Job: the fixed friction face of a spring-closed holding brake. Springs press a lined disc, 93 outside and 63 inside, against it with 430 N, and the brake holds 8.4 N m.

Take the friction face as z 0, with z toward the disc, and angles from the right-hand horizontal, seen from the disc. Three spacers of 8 mm diameter meet that face on a 102 circle at 75°, 195° and 315°; M4 screws pass through them into the magnet body. A turning hub of 54 diameter goes through the middle. The housing round it has a bore of 115.7. A connector stands at z −6.2 and beyond, close to the 75° screw. The brake's two leads pass through a stem 5.9 across, 7.8 left of centre and 51 up, which is put in from the rim. Lining dust is present, liquid is not. Make 10,000 a year.

The linings need a flat, hard-wearing face, and steel sheet gives it cheaply: 4 mm S235, blanked and ground flat. The outside is 114, which keeps clear of the housing, and the 57 bore clears the hub by 1.5 mm all round.

The screws are countersunk. A cap head stands 4 mm above the plate, to z −8, and the one at 75° would strike the connector. A sunk head stays within the plate.

At the 4.5 mm holes only 3.75 mm of rim is left, less than the plate's thickness, so a punch would bulge the edge. The holes are drilled and countersunk in a jig instead. A notch 6 wide, open to the rim, lets the lead stem slide in from the side, so the leads needn't be threaded through a hole.

The part in OpenSCAD (millimetres):

```openscad
// Brake plate. Here z = 0 is the face away from the disc; the friction face, the brief's z 0, lies at z = 4.

$fn = 180;
eps = 0.01;

CLEARANCE_HOLE = 4.5;  // M4
COUNTERSINK_D = 9.2;
LEAD_X = -7.8;
LEAD_NOTCH_Y = 51;
LEAD_NOTCH_W = 6;
BRAKE_BORE = 57;
PLATE_T = 4;
PLATE_D = 114;
SPACER_PCD = 102;
SPACER_ANGLE = 75;
NOTCH_FILLET = 1.5;

// A notch open to the rim, its round end centred on the lead.
module lead_notch() {
    hull()
        for (y = [0, 2 * LEAD_NOTCH_W])
            translate([LEAD_X, LEAD_NOTCH_Y + y])
                circle(d = LEAD_NOTCH_W);
}

// A brake plate's outline, with the notch's corners rounded at the rim.
module notched_ring() {
    difference() {
        offset(r = NOTCH_FILLET)
            offset(delta = -NOTCH_FILLET)
                difference() {
                    circle(d = PLATE_D);
                    lead_notch();
                }
        circle(d = BRAKE_BORE);
    }
}

// A through hole with a 90 degree countersink in the face at z = 0, away from the disc.
module countersunk_hole() {
    translate([0, 0, -eps]) {
        cylinder(h = PLATE_T + 2 * eps, d = CLEARANCE_HOLE);
        cylinder(h = COUNTERSINK_D / 2 + eps, r1 = COUNTERSINK_D / 2 + eps, r2 = 0);
    }
}

difference() {
    linear_extrude(PLATE_T)
        notched_ring();
    for (k = [0 : 2])
        rotate(SPACER_ANGLE + 360 * k / 3)
            translate([SPACER_PCD / 2, 0, 0])
                countersunk_hole();
}
```
